The front door of a plasma asher holds a floating glass pane against the chamber's gasket, and this part is its body, 150 a year. From the middle of its front face, on which a 348 mm square outer door shuts flat, the chamber's 207 mm square mouth is centred behind, the pane's inner face lies 20.2 mm back and the cabinet 30 mm back; hinge screws enter one side 12.5 mm back, M3 at heights of ±59 and ±97 mm and M4 at ±123 and ±161 mm, two M4 catch screws enter the other side 12 mm back at ±7 mm, and a 6 mm sensing pin passes the front 153 mm toward the catch and 152 mm down. Doublers of 2 mm sheet, welded inside both sides, hold the nuts for these screws and run 90 mm round the corners along the top and bottom walls. Six springs together push the front with 108 N, air loads only the pane, angles close the rearmost 8 mm above and below, and the shop's brake folds no closed box.

The air's force goes from the pane straight into the chamber, so the door only bears the springs' 108 N, weights and handling. Folded 1.2 mm sheet is enough. Brushed 304 needs no paint and gives the outer door bare metal to shut on.

The pan is 348 mm square, like the outer door. Its sides are 25 mm deep, which covers the pane's edge and leaves 5 mm to the cabinet.

Only the two sides have return lips, 14 mm wide, which stiffen the walls that carry hinges and catch. The top and bottom walls stop at 17 mm, where the separate angles meet them. So the brake never has to reach under four lips, and the lipped sides are folded last. 

The window is 213 mm square, 3 mm larger than the mouth on each side, so from straight ahead the frame hides only the tips of the mouth's corners: the window's are rounded to 19 mm and the mouth's to 4 mm, which costs 2 mm on the diagonal. The pin's hole is 6.3 mm and lets it slide.

The model, in CadQuery:

```python
"""Door pan.

x and z run from the middle of the front face, +x toward the hinges and +z up.
y runs forward from the cabinet's rear wall, so the front face lies on y = 408.
"""

import cadquery as cq

SHEET = 1.2  # brushed 304; every sheet is bent at an inside radius of its thickness
BEND = 2 * SHEET  # outside radius
RELIEF = 3  # from a box's corner to where a flange starts
SEAM = 0.25  # between edges that meet
BAY_W, BAY_D = 356, 378  # chamber bay
CLEAR = {2.5: 2.9, 3: 3.4, 3.5: 3.9, 4: 4.5, 5: 5.5, 6: 6.6}
AXIS_X, AXIS_Z = BAY_W / 2, 232
DOOR_W, DOOR_T, DOOR_LIP = 348, 25, 14
DOOR_RIM = 8  # from the lips' face to the seams of the top and bottom rims
DOOR_Y = BAY_D + 5
DOOR_FRONT = DOOR_Y + DOOR_T
SKIN_Y = DOOR_FRONT - SHEET
WINDOW, WINDOW_R = 213, 19
LEAF_HOLES = (-19, 19)
DOOR_HINGES = (AXIS_Z - 142, AXIS_Z + 142)
SHIELD_HINGES = (AXIS_Z - 78, AXIS_Z + 78)
DOOR_LEAF_Y = 395.5
CATCH_Y = 386.5
CATCH_HOLES = [(9.5, -7), (9.5, 7)]
CATCH_SCREWS = [(CATCH_Y + y, z) for y, z in CATCH_HOLES]
SHIELD_REED_X, SHIELD_REED_Z = 20, 85
FEELER_X, FEELER_Z = SHIELD_REED_X + 5, SHIELD_REED_Z - 5  # the sensing pin, over one blade of its reed switch in the cabinet
FEELER_HOLE = 6.3


def leaf_screws(y, hinges, z0=0):
    return [(y, z + dz - z0) for z in hinges for dz in LEAF_HOLES]


def side_holes(x, d, spots):
    """Cutters through a side sheet that starts at x; the spots are in y, z."""
    return cq.Workplane("YZ", origin=(x, 0, 0)).pushPoints(spots).circle(d / 2).extrude(SHEET)


half, lip = DOOR_W / 2, DOOR_W / 2 - DOOR_LIP
seam, inside = DOOR_Y + DOOR_RIM, half - SHEET - SEAM
middle = DOOR_Y + DOOR_T / 2

# skin with the sides and their lips
sides = (
    cq.Workplane("XY", origin=(0, middle, 0))
    .box(DOOR_W, DOOR_T, 2 * (half - BEND))
    .edges("|Z")
    .fillet(BEND)
    .faces("|Z")
    .shell(-SHEET)
    .cut(cq.Workplane("XY", origin=(0, DOOR_Y, 0)).box(2 * lip, DOOR_T, DOOR_W))
)

# skin with the top and bottom rims
rims = (
    cq.Workplane("XY", origin=(0, middle, 0))
    .box(2 * (half - RELIEF), DOOR_T, DOOR_W)
    .edges("|X")
    .fillet(BEND)
    .faces("|X")
    .shell(-SHEET)
    .cut(
        cq.Workplane("XY", origin=(0, seam, 0))
        .box(DOOR_W, 2 * DOOR_RIM, 2 * DOOR_W)
    )
)

pan = sides.union(rims)
for s in (-1, 1):
    mitre = (
        cq.Workplane("XZ", origin=(0, DOOR_Y, 0))
        .polyline([(0, 0), (half, s * half), (-half, s * half)])
        .close()
        .extrude(-BEND)
    )
    # the sides close the corners
    side = cq.Workplane("XY", origin=(s * (half - SHEET / 2), middle, 0)).box(
        SHEET, DOOR_T - 2 * RELIEF, DOOR_W
    )
    rim = cq.Workplane("XY", origin=(0, seam, s * (half - SHEET / 2))).box(
        2 * inside, DOOR_FRONT - RELIEF - seam, SHEET, centered=(True, False, True)
    )
    pan = pan.cut(mitre).union(side).union(rim)

window = (
    cq.Workplane("XZ", origin=(0, SKIN_Y, 0))
    .rect(WINDOW, WINDOW)
    .extrude(-SHEET)
    .edges("|Y")
    .fillet(WINDOW_R)
)
feeler = (
    cq.Workplane("XZ", origin=(0, SKIN_Y, 0))
    .center(FEELER_X - AXIS_X, FEELER_Z - AXIS_Z)
    .circle(FEELER_HOLE / 2)
    .extrude(-SHEET)
)

result = (
    pan.cut(window)
    .cut(side_holes(half - SHEET, CLEAR[4], leaf_screws(DOOR_LEAF_Y, DOOR_HINGES, AXIS_Z)))
    .cut(side_holes(half - SHEET, CLEAR[3], leaf_screws(DOOR_LEAF_Y, SHIELD_HINGES, AXIS_Z)))
    .cut(side_holes(-half, CLEAR[4], CATCH_SCREWS))
    .cut(feeler)
)
```
